Outer half of a toy robot's right boot, which rolls on two axles. x runs toward the heel from the knee, y up from the floor, z outward from the split.

- Axles: 3 mm, reaching z 18, at (-46, 12.5) and (18, 12.5). Tyres 25 mm across, 10 wide.
- Gearbox between the halves: ends at z 11.5 round the axles; motor wires reach z 21 higher up.
- Thigh: swings ±15 degrees about (0, 124) and reaches z 19. Its bore is 9.0 mm at the split and 8.7 at z 19.
- Rear link: 9 mm wide, on a 4 x 20 mm pin at (19, 121).
- Round trim with a 7 mm neck on the calf at (42.6, 69), held across the split.
- Loads: the robot's 11 N, and a 20 N sideways kick near the floor, 112 mm below the knee.
- If the robot rocks, toe and heel must catch it.
- The inner side shows the screw heads. Make 100,000 a year, in heavy sci-fi armour style.

Every pin and axle runs across the boot, so a split along its middle lets them all be laid in, and the sockets draw straight out of the mould. It is an ABS shell, 1.8 mm thick, with the armour shaped into its skin.

Each axle sits in a 3.15 mm socket whose boss starts at z 11.6, just clear of the gearbox. That gives 6.4 mm of support.

The thigh turns on a boss moulded in the knee's ear, 8.0 mm thick at the split and 8.4 at z 19. Boss and bore taper opposite ways, so the fit is closest at the outer end. The ear's rim is at z 19.3, but it can't guide the thigh by itself: the thigh's end is 12.6 mm across and faces a hollow 15.9 mm across that runs on to z 23.9. So four ribs 1 mm thick cross this hollow from boss to ear and end at z 19.3, which holds the thigh's outward gap to 0.3 mm. The inner half has the same hollow, and its designer is asked for the same four ribs, to hold the thigh's inward gap too. The kick's 20 x 0.112 = 2.2 N m, over the thigh's 38 mm, presses on the boss with about 60 N.

Five 2.6 mm screws enter from the inner side, one of them through the knee boss. Small skids under toe and heel stand 1 mm off the floor.

The part in CadQuery (millimetres):

```python
"""Right boot outer. It is drawn outward along +z, then mirrored by the last line: in the result, outward is -z."""

import math
import cadquery as cq

KNEE_Z = 124
LINK_BACK, LINK_DOWN = 19, 3  # the rear link's pivots, from hip and knee
WALL = 1.8
DRAFT = 1.5
PIN_DRAFT = 0.6  # bosses, ribs and cores
SPIGOT = 1.2  # a screw boss enters its mate so far
BIG = (2.6, 8, 4.9, 2.1, 2.1)


def tan(angle):
    return math.tan(math.radians(angle))


def polar(radius, angle, centre=(0, 0)):
    return centre[0] + radius * math.cos(math.radians(angle)), centre[1] + radius * math.sin(math.radians(angle))


def oblong(x0, x1, y0, y1, r=0):
    return [(x0, y0, r), (x1, y0, r), (x1, y1, r), (x0, y1, r)]


def group(*shapes):
    """Several shapes on one workplane, to be joined or cut in one go."""
    return cq.Workplane().add(list(shapes))


ROUND = [(1, 0), (1, 0.33), (0.866, 0.63), (0.63, 0.866), (0.33, 1), (0, 1)]  # poles of a quarter section, fullness 0
SQUARE = [(1, 0), (1, 0.7), (1, 0.98), (0.98, 1), (0.7, 1), (0, 1)]  # and fullness 1
FAIR = 0.15  # how closely a body follows its rows


def faired(rows, count=160):
    """Close rows on curves that pass through the given ones and never overshoot them."""
    steps = [math.dist(a[:4], b[:4]) for a, b in zip(rows, rows[1:])]
    rates = [[(v - u) / h for u, v in zip(a, b)] for a, b, h in zip(rows, rows[1:], steps)]
    slopes = [rates[0], *([2 * p * q / (p + q) if p * q > 0 else 0 for p, q in zip(a, b)] for a, b in zip(rates, rates[1:])), rates[-1]]
    out = []
    for i in range(count + 1):
        s, k = i * sum(steps) / count, 0
        while k < len(steps) - 1 and s > steps[k]:
            s, k = s - steps[k], k + 1
        t, h = s / steps[k], steps[k]
        out.append([(1 + 2 * t) * (1 - t) ** 2 * a + t * (1 - t) ** 2 * h * p + t * t * (3 - 2 * t) * b + t * t * (t - 1) * h * q
                    for a, b, p, q in zip(rows[k], rows[k + 1], slopes[k], slopes[k + 1])])
    return out


def walled(rows, wall, base):
    """The rows one wall further in; further out if wall is negative."""
    out = []
    for row in rows:
        near = [(r, math.sqrt(wall ** 2 - (r[0] - row[0]) ** 2)) for r in rows if abs(r[0] - row[0]) < abs(wall)]
        low, high, top = (s * min(s * r[i] - d for r, d in near) if wall > 0 else s * max(s * r[i] + d for r, d in near) for i, s in ((1, -1), (2, 1), (3, 1)))
        if rows[0][0] + wall <= row[0] <= rows[-1][0] - wall and high - low > 2.5 and top - base > 2:
            out.append([row[0], low, high, top, row[4]])
    return out


def between(span, t):
    """The section at t, from 0 to 1, of a cubic span."""
    return [(1 - t) ** 3 * p + 3 * t * (1 - t) * ((1 - t) * q + t * r) + t ** 3 * s for p, q, r, s in zip(*span)]


def spans(sections, run, a, b):
    """Cubic spans from section a to section b, each as four sections of poles, that meet without a crease."""
    def handle(k, reach):
        before, after = max(k - 2, 0), min(k + 2, len(run) - 1)
        return [v + (q - p) * reach / (run[after] - run[before]) for v, p, q in zip(sections[k], sections[before], sections[after])]

    def miss(k):
        t = (run[k] - run[a]) / (run[b] - run[a])
        return max(abs(u - v) for u, v in zip(between(poles, t), sections[k]))

    third = (run[b] - run[a]) / 3
    poles = [sections[a], handle(a, third), handle(b, -third), sections[b]]
    worst = max(range(a + 4, b - 3), key=miss, default=None)
    return [poles] if worst is None or miss(worst) < FAIR else spans(sections, run, a, worst) + spans(sections, run, worst, b)


def outline_of(section):
    """The closed outline of a section: two curves that meet at its top, and the chord between their feet."""
    points = [cq.Vector(*section[k:k + 3]) for k in range(0, len(section), 3)]
    return [cq.Edge.makeBezier(points[:len(ROUND)]), cq.Edge.makeBezier(points[len(ROUND):]), cq.Edge.makeLine(points[-1], points[0])]


def body(rows, wall=0, base=0, along="Y"):
    """A smooth half body through rows (station, from, to, height, fullness), standing on z = base. With wall: the room inside it."""
    rows = faired(rows)
    if wall:
        base -= wall > 0
        rows = walled(rows, wall, base)
    run = [0]
    for a, b in zip(rows, rows[1:]):
        run.append(run[-1] + math.dist(a[:4], b[:4]))
    middle, reach = (rows[0][0] + rows[-1][0]) / 2, (rows[-1][0] - rows[0][0]) / 2
    sections = []
    for station, low, high, top, full in rows:
        half, lean = (high - low) / 2, tan(DRAFT) * (top - base)
        quarter = [(a + (c - a) * full, b + (d - b) * full) for (a, b), (c, d) in zip(ROUND, SQUARE)]
        poles = [(low + half + side * u * (half - min(lean, half / 2) * v), station - lean * v * (station - middle) / reach, base + (top - base) * v) for side in (1, -1) for u, v in quarter[::side]]
        sections.append([value for x, y, z in poles for value in ((y, x, z) if along == "X" else (x, y, z))])
    crown = []
    for span in spans(sections, run, 0, len(run) - 1):
        piece = cq.Solid.makeLoft([cq.Wire.assembleEdges(outline_of(between(span, i / 12))) for i in range(13)])
        crown += [face.copy() for face in piece.Faces() if face.geomType() != "PLANE" and face.Center().z > base + 0.01]
    rims = [e for face in crown for e in face.Edges() if abs(e.positionAt(0.5).z - base) < 1e-4]
    ends = [outline_of(section) for section in (sections[0], sections[-1])]
    lids = [cq.Face.makeFromWires(cq.Wire.assembleEdges(end)) for end in ends]
    floor = cq.Face.makeFromWires(cq.Wire.assembleEdges(rims + [end[-1] for end in ends]))
    return cq.Solid.makeSolid(cq.Shell.makeShell([*crown, *lids, floor])).fix()


def contour(points, inset, level):
    """An outline of corners (x, y, radius), drawn in by inset and laid on level: a height, or a function of x and y."""
    spots = [cq.Vector(p[0], p[1], 0) for p in points]
    way = math.copysign(1, sum(a.cross(b).z for a, b in zip(spots, spots[1:] + spots[:1])))
    lift = lambda p: cq.Vector(p.x, p.y, level(p.x, p.y) if callable(level) else level)
    corners = []
    for k, point in enumerate(points):
        a, b = (spots[k] - spots[k - 1]).normalized(), (spots[(k + 1) % len(spots)] - spots[k]).normalized()
        tip = spots[k] + cq.Vector(0, 0, way).cross(a + b) * (inset / (1 + a.dot(b)))
        if len(point) > 2 and point[2]:
            radius, half = max(point[2] - inset * math.copysign(1, way * a.cross(b).z), 0.3), math.acos(a.dot(b)) / 2
            leg = radius * math.tan(half)
            corners.append([tip - a * leg, tip + (b - a).normalized() * (radius / math.cos(half) - radius), tip + b * leg])
        else:
            corners.append([tip])
    edges = []
    for corner, after in zip(corners, corners[1:] + corners[:1]):
        edges += [cq.Edge.makeThreePointArc(*map(lift, corner))] if len(corner) > 1 else []
        edges.append(cq.Edge.makeLine(lift(corner[-1]), lift(after[0])))
    return edges


def pad(points, foot, top, bevel=0, draft=DRAFT):
    """A drafted block on an outline, with a bevel round its top."""
    high = max(abs((top(*p[:2]) if callable(top) else top) - (foot(*p[:2]) if callable(foot) else foot)) for p in points)
    lean = high * tan(draft)
    rings = [contour(points, 0, foot)]
    if bevel:
        rings.append(contour(points, lean, (lambda x, y: top(x, y) - bevel) if callable(top) else top - bevel))
    rings.append(contour(points, lean + bevel, top))
    faces = [cq.Face.makeFromWires(cq.Wire.assembleEdges(ring)) for ring in (rings[0], rings[-1])]
    for a, b in (pair for low, up in zip(rings, rings[1:]) for pair in zip(low, up)):
        a0, a1, b0, b1 = a.startPoint(), a.endPoint(), b.startPoint(), b.endPoint()
        flat = a.geomType() == "LINE" and abs((a1 - a0).normalized().cross((b0 - a0).normalized()).dot(b1 - a0)) < 1e-7
        faces.append(cq.Face.makeFromWires(cq.Wire.makePolygon([a0, a1, b1, b0], close=True)) if flat else cq.Face.makeRuledSurface(a, b))
    return cq.Solid.makeSolid(cq.Shell.makeShell(faces)).fix()


def rib(points, top, foot=-2):
    """A rib or block that hangs from the inside of a shell down to foot, and thickens toward the wall."""
    return pad(points, foot, top, draft=-PIN_DRAFT)


def post(at, d, z0, z1, draft=PIN_DRAFT):
    """A cone that is d across at z0 and widens toward z1; it narrows if draft is negative."""
    place = cq.Location(cq.Plane((*at, z0), (0.8, 0.6, 0), (0, 0, 1)))
    form = cq.Solid.makeCone(d / 2, d / 2 + (z1 - z0) * tan(draft), z1 - z0) if draft else cq.Solid.makeCylinder(d / 2, z1 - z0)
    return form.moved(place)


def turned(profile, origin, axis=(0, 0, 1), seam=(1, 0, 0)):
    """A round body from (radius, distance) points along an axis."""
    plane = cq.Plane(origin, seam, cq.Vector(*seam).cross(cq.Vector(*axis)))
    points = [(0, profile[0][1]), *profile, (0, profile[-1][1])]
    return cq.Workplane(plane).polyline(points).close().revolve(360, (0, 0, 0), (0, 1, 0))


def beyond(level, size=400):
    """All that lies below a level, a function of x and y."""
    plane = cq.Plane((0, 0, level(0, 0)), normal=(level(0, 0) - level(1, 0), level(0, 0) - level(0, 1), 1))
    return cq.Workplane(plane).rect(4 * size, 4 * size).extrude(-size).val()


def height(form, x, y):
    """How high a form stands over a point of the seam."""
    line = cq.Edge.makeLine(cq.Vector(x, y, -10), cq.Vector(x, y, 80))
    return max(vertex.Z for vertex in line.intersect(form).Vertices())


def tangent(form, points, rise):
    """A flat level that stands rise above a form, under an outline."""
    x, y = (sum(p[i] for p in points) / len(points) for i in (0, 1))
    z = height(form, x, y)
    dx, dy = height(form, x + 0.5, y) - height(form, x - 0.5, y), height(form, x, y + 0.5) - height(form, x, y - 0.5)
    return lambda u, v: z + rise * math.hypot(1, dx, dy) + dx * (u - x) + dy * (v - y)


def plate(form, points, rise, bevel=0.4, sunk=3):
    """A small flat-topped detail on a curved form."""
    top = tangent(form, points, rise)
    return pad(points, lambda x, y: top(x, y) - rise - sunk, top, bevel, draft=3)


def relief(points, form, foot=-1):
    """What lies inside an outline of a form that is a little larger than the shell: a raised panel."""
    return pad(points, foot, form.BoundingBox().zmax + 1, draft=0.8).intersect(form).Solids()


def spigots(sites, screw=BIG):
    return [post(at, 2 * screw[0] - 0.4, -SPIGOT, 1, 0) for at in sites]


def posts(sites, top, screw=BIG):
    return [post(at, 2 * screw[0] - 0.2, -2, top, 0.5) for at in sites]


def pilots(sites, form, screw=BIG, foot=-SPIGOT):
    """Pilot holes, cored up to the wall."""
    reach = lambda at: min(min(height(form, *polar(1.2, a, at)) for a in (0, 90, 180, 270)) - 2.2, foot + 10.5 * screw[4])
    return [post(at, screw[4], foot - 1, reach(at), -0.5) for at in sites]


SOLE = ((-76, 3.5, 26, 2.5, 0.5), (-73.5, 2.6, 26.5, 11, 0.8), (-66, 2.2, 27, 20.5, 0.9), (-54, 2, 26.5, 27, 0.9), (-38, 2, 24.5, 29, 0.9), (-14, 2, 18, 29, 0.9),
        (10, 2, 18, 28.6, 0.9), (26, 2, 19, 25, 0.9), (36, 2.4, 19.5, 17, 0.9), (40.5, 2.8, 19.5, 9, 0.8), (42, 3.5, 19, 2.5, 0.5))
TOE = ((13, -72, -8, 26, 0.15), (27, -72.5, -10, 26, 0.15), (37, -69.5, -12, 24.5, 0.12), (46, -63, -16, 20, 0.05), (53, -53, -22, 12.5, 0), (56, -44, -30, 4, 0))
SHIN = ((14, -50, 12, 23, 0.1), (38, -50, 12, 23.3, 0.1), (56, -41, 12, 23.3, 0.1), (75, -33, 13, 22.3, 0.15), (97, -30, 14, 21.5, 0.25), (120.5, -30.5, 16, 21, 0.4))
FLANK = ((12, -31, 29, 27, 0.67), (35, -29, 28, 27.6, 0.67), (60, -24.2, 26, 27.8, 0.67), (88, -19.5, 24, 26.5, 0.65), (106, -14, 21, 24, 0.6), (117, -9, 12, 22, 0.5))
CALF = ((12, -4, 39, 19.5, 0.4), (34, -4, 35.5, 18, 0.4), (60, -4, 33.5, 18.5, 0.4), (92, -4, 31.5, 19, 0.45), (110, -4, 29.5, 18, 0.6), (121.5, -4, 27.5, 15, 0.7))
JET = ((49, 24, 33, 5, 0), (54, 22, 36.5, 10.5, 0.2), (62, 20, 42.5, 12.5, 0.4), (70, 20, 43.5, 12.3, 0.3), (80, 20, 39, 10.5, 0.1), (89, 24, 31, 5, 0))
SWELL = ((14, -13, 13, 34, 0.3), (45, -12, 12, 35.5, 0.2), (68, -10.5, 10.5, 37, 0), (86, -8.5, 8.5, 34, 0), (99, -4, 4, 27.5, 0))
RAM = ((10, -8, 8, 42.5, 0.35), (50, -7.8, 7.8, 42.3, 0.35), (54, -6.5, 6.5, 41, 0.3))
RAM_FOOT = ((3.2, -8, 8, 44, 0.3), (5.5, -11, 11, 47.5, 0.3), (13, -11.3, 11.3, 48, 0.3), (19, -9, 9, 44.5, 0.3), (21, -7, 7, 41, 0.3))
RAM_COLLAR = ((38, -9.4, 9.4, 44.6, 0.5), (44, -9.7, 9.7, 45, 0.5), (49.5, -9.4, 9.4, 44.6, 0.5))
RAM_TIP = ((51, -5.4, 5.4, 40, 0.2), (61, -5, 5, 39.6, 0.1), (67, -3.2, 3.2, 37.6, 0), (69.5, -1.4, 1.4, 34, 0))
TOE_BUMP = ((3.4, -54, -46, 28, 0), (7, -56, -44, 31, 0), (13, -55.6, -44.4, 31, 0), (19, -52.5, -47.5, 27, 0))
SKIDS = [(-68.5, 1), (35.5, 1)]
TOE_BADGE = oblong(-76.7, -74.4, 19, 24)
BAND_RIVET = (-20.5, 107)
EAR_D, EAR_IN, EAR_OUT = 21, 19.3, 27.5
KNEE_PIN = 8.4  # the boss that the thigh turns on
TRIM_Y, TRIM_Z, TRIM_TILT = 42.6, 69, 5
BOOT_SCREWS = [(-66.5, 13), (35.6, 11), (12, 60), (-27, 61)]
KNEE = (0, KNEE_Z)
LINK_LOW = (LINK_BACK, KNEE_Z - LINK_DOWN)
LINK_W = 9
LINK_PIN = 4
LINK_PIN_L = 20
TYRE_D = 25
TYRE_W = 10
DRIVE_Y, WHEELBASE = -14, 64
AXLE = 3
AXLE_L = 36
ROLLERS = [(DRIVE_Y + s * WHEELBASE / 2, TYRE_D / 2) for s in (-1, 1)]
CASE_LOW = 11.5
TRIM_NECK = 7


def boot_bulk(wall):
    """The boot without its rams and fittings; with wall, its room."""
    bulk = cq.Workplane(obj=body(SOLE, wall, 0, "X"))
    for rows in (TOE, SHIN, FLANK, CALF, JET):
        bulk = bulk.union(body(rows, wall))
    if not wall:
        shin, calf = body(SHIN), body(CALF, -0.6)
        badge = body(SHIN, -0.6).intersect(beyond(lambda x, y: 4 + (y - 83) * 0.4))
        bulk = (
            bulk
            .union(group(body(TOE_BUMP, 0, 22),
                         *relief([(-40, 97), (-19, 99), (-15, 108), (-14, 120), (-40, 120)], body(SHIN, -0.9)),  # knee band
                         *relief(oblong(-40, -24, 83, 95.5), badge)))  # shin badge
            .union(group(*relief(oblong(10, 45, 107, 121), calf), *relief(oblong(10, 45, 13, 33), calf)))  # the calf's cap and heel band
            .union(group(*relief([(-80, 28), (-60, 27.6), (-24, 25), (-35, 45), (-80, 48)], body(TOE, -1))))  # toe cap
            .union(group(*relief([(-19.5, 83), (-27, 79), (-34, 56), (-37, 47), (-24, 55)], body(SHIN, -1.6))))  # vent
            .union(group(*(plate(shin, [(x, y), (x - 4.5, y - 2), (x - 5.2, y - 5), (x - 0.7, y - 3)], 2.1, 0.2) for x, y in ((-22.4, 73), (-24.4, 65))),
                         plate(shin, [polar(2.2, a, BAND_RIVET) for a in range(0, 360, 45)], 1.6, 0.4, 0.6)))
        )
    return bulk


def boot_form():
    rams = [(SWELL, 19), (RAM, 22), (RAM_FOOT, 20)]

    skin = boot_bulk(0)
    for rows, base in rams:
        skin = skin.union(body(rows, 0, base))
    skin = (
        skin
        .union(group(body(RAM_COLLAR, 0, 27), body(RAM_TIP, 0, 29), pad(oblong(-2.6, 2.6, 22, 35, 2), 41, 42.9, 0.3)))
        .union(group(pad(TOE_BADGE, 0, 7, 0.3), *(pad(oblong(x - 3.5, x + 3.5, y, y + 2.4, 0.8), 0, 4.5) for x, y in SKIDS)))
        .union(turned([(EAR_D / 2, 0), (EAR_D / 2 - 0.6, EAR_OUT - 3), (7.5, EAR_OUT - 0.8), (5.6, EAR_OUT - 0.8), (5.2, EAR_OUT)], (*KNEE, 0)))
        .union(pad(oblong(LINK_BACK - 5, LINK_BACK + 5, 112, LINK_LOW[1] + 4.5, 4), 0, 14))
        .cut(trim_seat())
    )
    form = skin.val()
    skin = skin.union(group(*spigots(BOOT_SCREWS + [KNEE]))).cut(post(KNEE, 5.6, EAR_OUT - 4, EAR_OUT + 1, 3))

    # in the knee's ear; four ribs cross it and stop the thigh's end at EAR_IN
    hollow = cq.Workplane(obj=post(KNEE, EAR_D - 2 * WALL - 1.4, EAR_IN - 1, EAR_OUT - 3.6, -3))
    for outline in (oblong(-9, 9, KNEE_Z - 0.5, KNEE_Z + 0.5), oblong(-0.5, 0.5, KNEE_Z - 9, KNEE_Z + 9)):
        hollow = hollow.cut(rib(outline, 25, EAR_IN - 1.5))

    room = boot_bulk(WALL)
    for rows, base in rams:
        room = room.union(body(rows, WALL, base))
    room = (
        room
        .union(pad([(-27.6, 112), (25, 112), (25, 140), (-27.6, 140)], -1, 12.6, draft=0.6))  # the mouth for thigh and link
        .union(pad(oblong(-13, 13, 113, 140, 6), -1, EAR_IN, draft=0.6))
        .union(hollow)
        .union(group(*(pad(oblong(x - 10.5, x + 10.5, -3, 8), -1, TYRE_W / 2 + 0.8) for x, _ in ROLLERS)))
        .cut(post(KNEE, KNEE_PIN - 0.4, -2, 30, 0.5))
        .cut(rib(oblong(LINK_BACK - 3.7, LINK_BACK + 3.7, LINK_LOW[1] - 3.7, LINK_LOW[1] + 3.7, 3.5), 20, LINK_W / 2 + 0.3))
        .cut(group(*(post(at, AXLE + 2.8, CASE_LOW + 0.1, 30) for at in ROLLERS)))
        .cut(group(*posts(BOOT_SCREWS, 35)))
        .union(group(*pilots(BOOT_SCREWS + [KNEE], form)))
        .union(group(*(post(at, AXLE + 0.15, 0, AXLE_L / 2 + 0.2, 0) for at in ROLLERS), post(LINK_LOW, LINK_PIN + 0.1, 0, LINK_PIN_L / 2 + 0.2, 0)))
        .union(turned([(TRIM_NECK / 2 + 0.1, -6), (TRIM_NECK / 2 + 0.1, 2)], (TRIM_Y, TRIM_Z, 0), (*polar(1, -TRIM_TILT), 0), (0, 0, -1)))
    )
    return skin, room


def trim_seat():
    """The flat on the calf that the round trim lies on."""
    seat = pad(oblong(0, 8, -14, 14), -1, 20, draft=-0.7)
    return seat.rotate(cq.Vector(0, 0, 0), cq.Vector(0, 0, 1), -TRIM_TILT).translate(cq.Vector(TRIM_Y, TRIM_Z, 0))


skin, room = boot_form()
result = skin.cut(room).mirror("XY")
```
